This part joins a folding rotor arm to the body of a spraying drone. Datum: the pivot axis, x outward, z up.

- Two body plates have their inner faces at z = -10 and z = 30 and end at x = -12. Each has 4.5 mm holes at x = -56 and -33, y = ±12, and 4 mm dowels at the same x, y = 0.
- The arm's tongue is 23.9 mm wide over its friction faces and sweeps 25.8 mm round a 6 mm pivot screw. A 1.6 kN preload on that screw must clamp those faces.
- The arm's shoulder, 35 mm wide, lies 8.5 mm outboard of the pivot and reaches 25 mm above and 13 mm below it. It stops 5.5 degrees up and, folded, 54.5 degrees down.
- A 7 mm lock pin crosses at x = -9.6, z = 16.7; its threaded bush, 10 mm across, sits on the +y side. An O-ring on the pin is squeezed in the -y cheek's hole.
- Leads with an 18 mm plug pass through along x, at z = 10. Their seal and edge sleeve suit a 20 mm hole, with seats 10 and 11 mm long.
- The body's side panels seal against the block's flat sides at x = -21 to -23; inboard of that is the closed body.
- Thrust: 59 N m upward.
- Outdoors, pesticide mist; 1,200 a year.

The thrust moment has to enter both plates, so the block fills the 40 mm between them. It has four M4 threads and two dowel seats in each face. I mill it from 6061 and anodise it: the side profile first, then the fork, then the holes.

The fork is 24 mm wide, which leaves 0.1 mm to slide the tongue in. Its 5.5 mm cheeks can flex to close that under the preload.

An 8 mm pad high on each cheek stops the spread arm. Its centre is 20 mm above the pivot, so it takes 59 / 0.020 = 2.9 kN on 88 mm², or 33 MPa. Below the pads the nose is relieved by 0.3 mm, so the shoulder swings clear. A toe with a 3 mm pad stops the folded arm; it drops below the floor's level, outboard of the plate.

A 20 mm way runs lengthwise. A side window crosses it between the screw rows, saves weight, and leaves the 10 and 11 mm seats for seal and sleeve.

CAD program (CadQuery, mm):

```python
"""Root block."""

import math
import cadquery as cq

PLATE_T = 2
BODY_GAP = 40
PLATE_CORNER = 234
PIVOT_R, PIVOT_UP, PIVOT_D, DIHEDRAL, FOLD = 246, 10, 6, 5.5, 60
BLOCK_W, BLOCK_BACK, FORK_W, FORK_BACK, NOSE_R = 35, 62, 24, 28, 8.5
STOP_L, TOE_R = 13, 6.5
NOSE_PLAY, STOP_PAD, TOE_PAD = 0.3, 8, 3  # the nose runs clear of the arm's shoulder, which meets only the two pads
BLOCK_DOWELS = [(-56, 0), (-33, 0)]
BLOCK_HOLES = [(x, y) for x, _ in BLOCK_DOWELS for y in (-12, 12)]
DOWEL_D = 4
DOWEL_L = 8
DOWEL_SEAT = 3.98
BLOCK_THREAD, BLOCK_WAY_D, BLOCK_WAY_Z = 10, 20, 10  # the way passes an XT60 plug
WINDOW_X, WINDOW_L, WINDOW_H, WINDOW_R = -44.5, 13, 28, 5.5
AXIS_UP = 8
SOCKET_D = 32
LOCK_AT = (-8, 17.5)
LOCK_D = 7
BUSH_D = 10
EDGE = 0.5


def sin(degrees):
    return math.sin(math.radians(degrees))


def cos(degrees):
    return math.cos(math.radians(degrees))


def turned(point, degrees):
    x, y = point
    return x * cos(degrees) - y * sin(degrees), x * sin(degrees) + y * cos(degrees)


BLOCK_LOCK = turned(LOCK_AT, DIHEDRAL)


def block_side():
    """The block's side: a pad high on its nose stops the spread arm, and one on its toe the folded arm. Between them the nose is relieved."""
    spread, folded = DIHEDRAL, DIHEDRAL - FOLD
    top, brow, nose = BODY_GAP - PIVOT_UP, AXIS_UP + SOCKET_D / 2, NOSE_R - NOSE_PLAY
    upper, lower = (math.degrees(math.acos(nose / math.hypot(NOSE_R, z)) - math.atan2(z, NOSE_R)) for z in (brow - STOP_PAD, STOP_L - TOE_PAD))
    toe, heel = (turned((x, -STOP_L), folded) for x in (NOSE_R, (STOP_L * cos(folded) - PIVOT_UP) / sin(folded)))
    start, end = folded + lower, spread - upper
    side = (
        cq.Workplane("XZ")
        .moveTo(*turned((nose, 0), start))
        .threePointArc(turned((nose, 0), (start + end) / 2), turned((nose, 0), end))
        .lineTo(*turned((NOSE_R, brow - STOP_PAD), spread))
        .lineTo(*turned((NOSE_R, brow), spread))
        .lineTo(PLATE_CORNER - PIVOT_R, top)
        .lineTo(-BLOCK_BACK, top)
        .lineTo(-BLOCK_BACK, -PIVOT_UP)
        .lineTo(*heel)
        .lineTo(*toe)
        .lineTo(*turned((NOSE_R, TOE_PAD - STOP_L), folded))
        .close()
        .extrude(BLOCK_W / 2, both=True)
        .edges(cq.selectors.NearestToPointSelector((heel[0], 0, heel[1])))
        .fillet(TOE_R)
    )
    window = (
        cq.Workplane("XY")
        .box(WINDOW_L, 2 * BLOCK_W, WINDOW_H)
        .edges("|Y")
        .fillet(WINDOW_R)
        .translate((WINDOW_X, 0, BODY_GAP / 2 - PIVOT_UP))
    )
    return side.cut(window)


fork = cq.Workplane("XY").box(2 * FORK_BACK, FORK_W, 2 * BODY_GAP)
# cable way
way = cq.Workplane("YZ", origin=(-BLOCK_BACK, 0, BLOCK_WAY_Z)).circle(BLOCK_WAY_D / 2).extrude(BLOCK_BACK)
pivot = cq.Workplane("XZ").circle(PIVOT_D / 2).extrude(BLOCK_W, both=True)
bush = cq.Workplane("XZ").center(*BLOCK_LOCK).circle(BUSH_D / 2).extrude(-BLOCK_W)

block = block_side().cut(fork).cut(way).cut(pivot).cut(bush)
block = (  # lead-in for the lock's O-ring
    block.copyWorkplane(cq.Workplane("XZ", origin=(0, -BLOCK_W / 2, 0)))
    .pushPoints([BLOCK_LOCK])
    .cskHole(LOCK_D, LOCK_D + 2 * EDGE, 90)
)
for z, normal in ((BODY_GAP - PIVOT_UP, 1), (-PIVOT_UP, -1)):
    face = cq.Workplane(cq.Plane((0, 0, z), (1, 0, 0), (0, 0, normal)))
    for points, diameter, depth in (
        (BLOCK_HOLES, 4, BLOCK_THREAD),
        (BLOCK_HOLES, 3.3, BLOCK_THREAD + 2),
        (BLOCK_DOWELS, DOWEL_SEAT, DOWEL_L - PLATE_T),
        (BLOCK_DOWELS, DOWEL_D - 0.2, DOWEL_L - PLATE_T + 0.6),
    ):
        block = block.cut(face.pushPoints(points).circle(diameter / 2).extrude(-depth))

result = block
```
